Between a robot's roll joint and its bend joint sits one hollow link. Take the wrist centre as origin, where both axes cross. The roll reducer's output, 228 mm across with a 4 mm high spigot of 127.9 mm and twelve M12 threads on a 192 mm circle, ends 295 mm behind it. The bend reducer's output, the same size, faces the link 58 mm to the far side; it has twelve through holes for M10 on a 168 mm circle and two reamed 12 mm holes on a 148 mm circle. A 60 mm journal supports the bend joint from 48 to 73 mm on the near side. A bearing cartridge of 100 mm diameter and bevel gears of 94 mm lie inside. The cartridge goes in from the rear; its 126 mm flange ends 277 mm behind the centre, on a 1 mm shim, and takes six M5 screws on a 114 mm circle. To set the joints' zero, a 10 mm pin comes through the hand from the near side, 80 mm behind the centre, and a gauge with two 10 mm pins 66 mm apart bridges the roll joint on the near side, its front pin 281 mm behind the centre. In the middle plane the swinging hand passes 86 mm from the bend axis. Each joint peaks at 7,250 N m, with 350 kg beyond. Coolant and spatter reach it. Make 300 a year.

The link is a tube that ends in a cross-bored knuckle, full of gears and grease. I cast it in ductile iron with cores and mill it from three sides.

The neck is 120 mm outside and 101 mm inside. At the bend joint's peak, with the load's weight added, the moment is about 8,100 N m: 8,100,000 / 84,500 = 96 MPa, which the iron bears easily. The knuckle's radius is 70 mm, so the hand clears it by 16 mm.

At the rear, the neck narrows behind a 28 mm flange, which leaves room to put the M12 screws in from the wrist side.

On the far side one M10 position lies over the middle of the neck's bore and is left out. The other eleven hold 11 x 50 kN x 0.15 x 0.084 m = 6,900 N m, slightly under the peak, so two 12 mm pins back them up. The near side is bored for a 60 x 78 x 10 bearing with a seal outside it.

CAD program (CadQuery, mm):

```python
"""Wrist body."""

import math
import cadquery as cq

FOREARM_LENGTH = 1085
DRAFT = 1.5  # degrees
STOCK = 3  # on cast faces that are machined
SNUG = 0.01  # off the bore where a ring is pressed
EDGE = 0.5
LEAD_ANGLE, PILOT_LEAD, SEAL_LEAD = 30, 1, 2  # lead-in of milled bores: its length at a pilot or seat, and where an O-ring goes in
LEAD_SLOPE = math.tan(math.radians(LEAD_ANGLE))
SHEAR_PIN = (12, 28)
ZERO, ZERO_DEPTH, ZERO_SPAN = 10, 12, 66  # reamed holes that set the joints' zero: in the home pose a pin through the hand enters the neck's, and a gauge with two pins, this span apart, enters the rear flange's and its mate behind the roll joint
FOREARM_ZERO_AT = 738
ROLL_FACE = -295
BEND_FACE = 58
WRIST_PILOT, BEND_PILOT_DEPTH = 128, 5
ROLL_GRIP = 28  # what the roll joint's screws clamp
NECK = [(112, ROLL_FACE), (112, -264), (82, -264, 3), (60, -200, 50), (60, 0)]
NECK_SEAT = (172, ROLL_FACE + ROLL_GRIP)  # back-faced for the screws: from this diameter out, at this z
NECK_BORE, KNUCKLE_R, KNUCKLE_NEAR, KNUCKLE_ROOM, KNUCKLE_FLOOR = 100, 70, -72, 52, -51
KNUCKLE_FLANGE = [(KNUCKLE_R, 33, 8), (92, 33, 6), (105, 41, 3), (105, BEND_FACE)]  # bevelled, so that the swinging hand clears it as cast
KNUCKLE_SEATS = [(80, 7.5), (78 - SNUG, 17.5)]  # diameter and depth: the seal, and the bearing behind it
NECK_CORE, NECK_ZERO, NECK_BOSS = 101, -80, (15, 71)  # cored beyond the cartridge's seat; the boss of the bend joint's zero hole: radius, and how far out it stands on the near side
CARTRIDGE_SEAT, NECK_BORE_END = -276, -180
DRUM_THROAT = 232
KNUCKLE_THICK = BEND_FACE - KNUCKLE_FLANGE[0][1]


def turned(plane, profile):
    """Revolves points (r, height) about the plane's y, closed along the axis; a third number rounds that corner."""
    points = [(0, profile[0][1]), *[p[:2] for p in profile], (0, profile[-1][1])]
    flat = cq.Sketch().polygon(points + points[:1])
    for x, y, *radius in profile:
        if radius:
            flat = flat.reset().vertices(cq.NearestToPointSelector((x, y, 0))).fillet(radius[0])
    return cq.Workplane(plane).placeSketch(flat.reset()).revolve(360, (0, 0, 0), (0, 1, 0))


def lead_in(d, z, way, depth=PILOT_LEAD):
    """The chamfered mouth of a bore that opens at z and runs the given way."""
    return [(d / 2 + depth * LEAD_SLOPE, z), (d / 2, z + way * depth)]


def lean(height):
    return abs(height) * math.tan(math.radians(DRAFT))


neck = turned("XZ", NECK)

# the near bevel runs on through the stock that is faced off
knuckle = turned("ZY", [
    (KNUCKLE_R - 8 * 10 / (10 + STOCK), KNUCKLE_NEAR),
    (KNUCKLE_R, KNUCKLE_NEAR + 10, 10),
    *KNUCKLE_FLANGE,
])

# a drafted boss
boss_height = NECK_BOSS[1] - KNUCKLE_ROOM
boss = (
    cq.Workplane("XZ", origin=(0, -KNUCKLE_ROOM, NECK_ZERO))
    .circle(NECK_BOSS[0])
    .workplane(offset=boss_height)
    .circle(NECK_BOSS[0] - lean(boss_height))
    .loft(ruled=True)
)

neck_bore = turned("XZ", [
    *lead_in(WRIST_PILOT, ROLL_FACE, 1),
    (WRIST_PILOT / 2, CARTRIDGE_SEAT),
    *lead_in(NECK_BORE, CARTRIDGE_SEAT, 1, SEAL_LEAD),
    (NECK_CORE / 2 - EDGE, NECK_BORE_END),
    (NECK_CORE / 2, NECK_BORE_END + EDGE),
    (NECK_CORE / 2, 0),
])

(seal_d, seal_depth), (bearing_d, bearing_depth) = KNUCKLE_SEATS
knuckle_bore = turned("ZY", [
    *lead_in(seal_d, KNUCKLE_NEAR, 1),
    (seal_d / 2, KNUCKLE_NEAR + seal_depth),
    *lead_in(bearing_d, KNUCKLE_NEAR + seal_depth, 1),
    (bearing_d / 2, KNUCKLE_NEAR + bearing_depth),
    (36, KNUCKLE_NEAR + bearing_depth),
    (36, KNUCKLE_FLOOR),
    (KNUCKLE_ROOM, KNUCKLE_FLOOR, 5),
    (KNUCKLE_ROOM, BEND_FACE - BEND_PILOT_DEPTH),
    (WRIST_PILOT / 2, BEND_FACE - BEND_PILOT_DEPTH),
    *lead_in(WRIST_PILOT, BEND_FACE, -1)[::-1],
])

back_facing = (
    cq.Workplane("XY", origin=(0, 0, NECK_SEAT[1]))
    .circle(NECK_SEAT[0] / 2 + 40)
    .circle(NECK_SEAT[0] / 2)
    .extrude(2 * STOCK)
)

# the neck is wider than the bend joint's face is far out, and is milled flush with it
bend_seat = cq.Workplane("ZX", origin=(0, BEND_FACE, 0))
bend_facing = bend_seat.circle((DRUM_THROAT + 4) / 2).extrude(10)

body = (
    neck.union(knuckle)
    .union(boss)
    .cut(neck_bore)
    .cut(knuckle_bore)
    .cut(back_facing)
    .cut(bend_facing)
)

# roll joint: clearance holes for M12
roll_holes = (
    cq.Workplane("XY", origin=(0, 0, NECK_SEAT[1]))
    .polarArray(192 / 2, 15, 360, 12)
    .circle(13.5 / 2)
    .extrude(-ROLL_GRIP)
)

# threads M5 for the cartridge
cartridge_holes = (
    cq.Workplane("XY", origin=(0, 0, CARTRIDGE_SEAT))
    .polarArray(114 / 2, 0, 360, 6)
    .circle(5 / 2)
    .extrude(14.4)
)

# bend joint: shear pins and threads M10, none over the middle of the neck's bore
pin_holes = bend_seat.polarArray(148 / 2, 75, 360, 2).circle(SHEAR_PIN[0] / 2).extrude(-(SHEAR_PIN[1] / 2 + 2))
# two threads are blind; the others go through the flange
blind_threads = bend_seat.polarArray(168 / 2, 150, 60, 2).circle(10 / 2).extrude(-17.5)
through_threads = bend_seat.polarArray(168 / 2, -120, 240, 9).circle(10 / 2).extrude(-KNUCKLE_THICK)

roll_zero = (
    cq.Workplane("XZ", origin=(0, -NECK[0][0], FOREARM_ZERO_AT + ZERO_SPAN - FOREARM_LENGTH))
    .circle(ZERO / 2)
    .extrude(-ZERO_DEPTH)
)
bend_zero = cq.Workplane("XZ", origin=(0, -NECK_BOSS[1], NECK_ZERO)).circle(ZERO / 2).extrude(-ZERO_DEPTH)

for holes in (roll_holes, pin_holes, cartridge_holes, blind_threads, through_threads, roll_zero, bend_zero):
    body = body.cut(holes)

result = body
```
